- Job: the end of a lifting arm's inner link; it carries the elbow hub from below. Datum: elbow axis, plate's upper face.
- Hub: a 100 mm spigot enters the plate. A 138 mm flange rests on top, held from below by eight M8 on a 122 mm circle, the first 22.5 degrees off the link's centreline.
- Link: two upright walls, 92 mm over their outer faces, are welded on top from 240 to 350 mm behind the axis and run down behind the plate's tail.
- A 22 mm stop post with a 60 mm rubber buffer stands on top, 200 mm behind the axis.
- Greatest load at the axis: 1.25 kN down with 1.56 kN·m, which swings up to 150 degrees to either side and so also twists the plate.
- Indoors, dry. 60 a year.

Bending grows to 1.56 + 1.25 × 0.24 = 1.86 kN·m where the walls end. Flat plate suits that and gives the hub a solid seat, so I flame-cut 40 mm S355, mill the bore and drill the holes.

At the root the plate is 132 mm wide: 1.86 kN·m over 132 × 40² / 6 gives 53 MPa. Beside the bore and two screw holes only 45 mm of width remains. If that section carried everything without help from the hub's flange, it would see about 132 MPa, well under yield. When the outer link stands square, the bending falls and twist gives about 27 MPa at the root.

The plate widens to 152 mm at the hub, 7 mm beyond the flange each side. Its tail is 104 mm wide, which leaves a 6 mm ledge outside each wall for the weld. The bore is 100.4 mm, so the finished hub drops in after painting.

The part in FreeCAD (millimetres):

```python
"""Nose plate. Its origin is on the elbow axis at the underside; the upper face, the brief's datum, is at z = 40. The link's walls lie toward -x."""

import math
import FreeCAD as App
import Part
from FreeCAD import Vector

INNER_REACH = 1670
CLEAR = {3: 3.4, 4: 4.5, 5: 5.5, 6: 6.6, 8: 9, 10: 11, 12: 13.5, 16: 17, 20: 22}
BEAM_END = 1422
CHEEK_T = 8
NOSE_T, NOSE_TAIL, NOSE_W = 40, 1320, (104, 132, 152)  # widths at its tail, root and hub; 53 MPa at the root under the greatest load
HUB_SPIGOT = 100
HUB_PCD = 122
NOSE_BORE = HUB_SPIGOT + 0.4


def circle(pcd, count, start=0):
    return [(pcd / 2 * math.cos(a := math.radians(start + 360 * k / count)), pcd / 2 * math.sin(a)) for k in range(count)]


def mirrored(*points):
    """A half outline above the x axis, with its other half."""
    return [*points, *[(p[0], -p[1], *p[2:]) for p in points[::-1] if p[1]]]


def outline(*points):
    """A closed face through (x, y, corner radius)."""
    corners = [Vector(x, y, 0) for x, y, r in points]
    arcs = []
    for k, p in enumerate(corners):
        r = points[k][2]
        back = (corners[k - 1] - p).normalize()
        ahead = (corners[(k + 1) % len(corners)] - p).normalize()
        inward = (back + ahead).normalize()
        half = back.getAngle(ahead) / 2
        run = r / math.tan(half)
        arcs.append((p + back * run, p + inward * (r / math.sin(half) - r), p + ahead * run))
    edges = []
    for k, (start, middle, end) in enumerate(arcs):
        edges.append(Part.Arc(start, middle, end).toShape())
        edges.append(Part.LineSegment(end, arcs[(k + 1) % len(arcs)][0]).toShape())
    return Part.Face(Part.Wire(edges))


def holes(d, depth, points):
    return [Part.makeCylinder(d / 2, depth, Vector(x, y, 0)) for x, y in points]


def nose_outline():
    (tail, root, hub), root_x = (w / 2 for w in NOSE_W), BEAM_END + CHEEK_T - INNER_REACH
    return outline(*mirrored((NOSE_TAIL - INNER_REACH, tail, 4), (root_x, root, 200), (-40, hub, 200), (hub, hub, hub - 6)))


def make_nose_plate():
    plate = nose_outline().extrude(Vector(0, 0, NOSE_T))
    return plate.cut([
        *holes(NOSE_BORE, NOSE_T, [(0, 0)]),
        *holes(CLEAR[8], NOSE_T, circle(HUB_PCD, 8, 22.5)),
    ])


result = make_nose_plate()
Part.show(result)
```
